Design the central gear of a small planetary stage that drives a knee brace. The stage reduces 7:1, with the ring of 72 teeth fixed and the planet carrier as output.

Take the lower end of the mesh as zero; the mesh is 7 mm high. Three planets, module 0.5, 30 teeth, profile shift −0.3, run on centres 10.5 mm from the axis. Above them the carrier's plate has a 13 mm hole, from 7.5 to 10. The motor's shaft starts at 10.8 with a 5.0 mm bore, 12.7 mm deep, and is the gear's only support. Below the mesh, 9.5 mm is free.

Peak torque is 2.5 N m, at up to 1,000 rpm, in grease. 4,000 pieces a year.

The ratio sets the teeth: 72 / (7 − 1) = 12. So few teeth would be undercut, unless shifted by at least (17 − 12) / 17 = 0.29. I use +0.3, which also matches the planets at 10.5 mm.

Each planet takes 2.5 / 0.003 / 3 = 278 N. With a form factor of about 0.3, a tooth bends at 278 / (7 × 0.5 × 0.3) = 265 MPa, so the gear is case-hardened 16MnCr5.

Gear and shank are one piece. The shank is 5.02 mm across and twists at about 100 MPa. The tooth roots lie at 5.05 mm, just above it, so the hob runs out freely. The shank's end is knurled and pressed 7.2 mm into the shaft, while a ground land behind the knurl centres the teeth. The teeth run 0.3 mm below the mesh and 0.5 mm above it, so small height errors cost no contact. Their 7.3 mm tips pass the plate's hole.

The part in OpenSCAD (millimetres):

```openscad
// Sun pinion. The shank's end is knurled; a ground land behind it centres the teeth. The lower end of the mesh is at z = 11.

$fn = 96;

MODULE = 0.5;
SUN_TEETH = 12;
SHIFT = 0.3;
BACKLASH = 0.04;
GEAR_Z = [11, 18];
WASHER_T = 0.5;
SUN_SHANK = 5;
SUN_END = 29;
LEAD = 0.3;
PLATE_Z = [GEAR_Z[0] - WASHER_T, GEAR_Z[1] + WASHER_T];
ARC_STEPS = 16;
eps = 0.01;

function polar(r, angle) = r * [cos(angle), sin(angle)];

// Points of the arc from a through b to c, without c. It is shorter than a semicircle.
function arc(a, b, c) =
    let (u = b - a, v = c - a,
         centre = a + [v.y * (u * u) - u.y * (v * v), u.x * (v * v) - v.x * (u * u)] / (2 * cross(u, v)),
         p = a - centre, q = c - centre,
         start = atan2(p.y, p.x), sweep = atan2(cross(p, q), p * q))
    [for (i = [0 : ARC_STEPS - 1]) centre + polar(norm(p), start + sweep * i / ARC_STEPS)];

function involute(a) = tan(a) - a * PI / 180;

// Half the angle of an involute tooth at radius r.
function half(r, teeth, shift, thinning) =
    let (pitch = MODULE * teeth / 2, pressure = 20,
         base = pitch * cos(pressure),
         at_pitch = (MODULE * (PI / 2 + 2 * shift * tan(pressure)) - thinning) / (2 * pitch))
    (at_pitch + involute(pressure) - involute(acos(min(base / r, 1)))) * 180 / PI;

// A tooth is centred on +X.
module gear(teeth, shift) {
    pitch = MODULE * teeth / 2;
    base = pitch * cos(20);
    root = pitch + MODULE * (shift - 1.25);
    low = root + 0.3 * MODULE;
    high = pitch + MODULE * (shift + 1);
    radii = [low, (max(low, base) + high) / 2, high];
    halves = [for (r = radii) half(r, teeth, shift, BACKLASH)];

    polygon([
        for (k = [0 : teeth - 1])
            let (angle = k * 360 / teeth,
                 up = [for (i = [0 : 2]) polar(radii[i], angle - halves[i])],
                 down = [for (i = [2 : -1 : 0]) polar(radii[i], angle + halves[i])],
                 following = polar(low, angle + 360 / teeth - halves[0]))
            each concat(
                arc(up[0], up[1], up[2]),
                [up[2]],
                arc(down[0], down[1], down[2]),
                arc(down[2], polar(root, (k + 0.5) * 360 / teeth), following)
            )
    ]);
}

r = SUN_SHANK / 2 + 0.01;

union() {
    translate([0, 0, GEAR_Z[0] - 0.3])
        linear_extrude(PLATE_Z[1] - GEAR_Z[0] + 0.3)
            gear(SUN_TEETH, SHIFT);

    rotate_extrude()
        polygon([
            [0, PLATE_Z[1] - eps],
            [r, PLATE_Z[1] - eps],
            [r, SUN_END - LEAD],
            [r - LEAD, SUN_END],
            [0, SUN_END]
        ]);
}
```
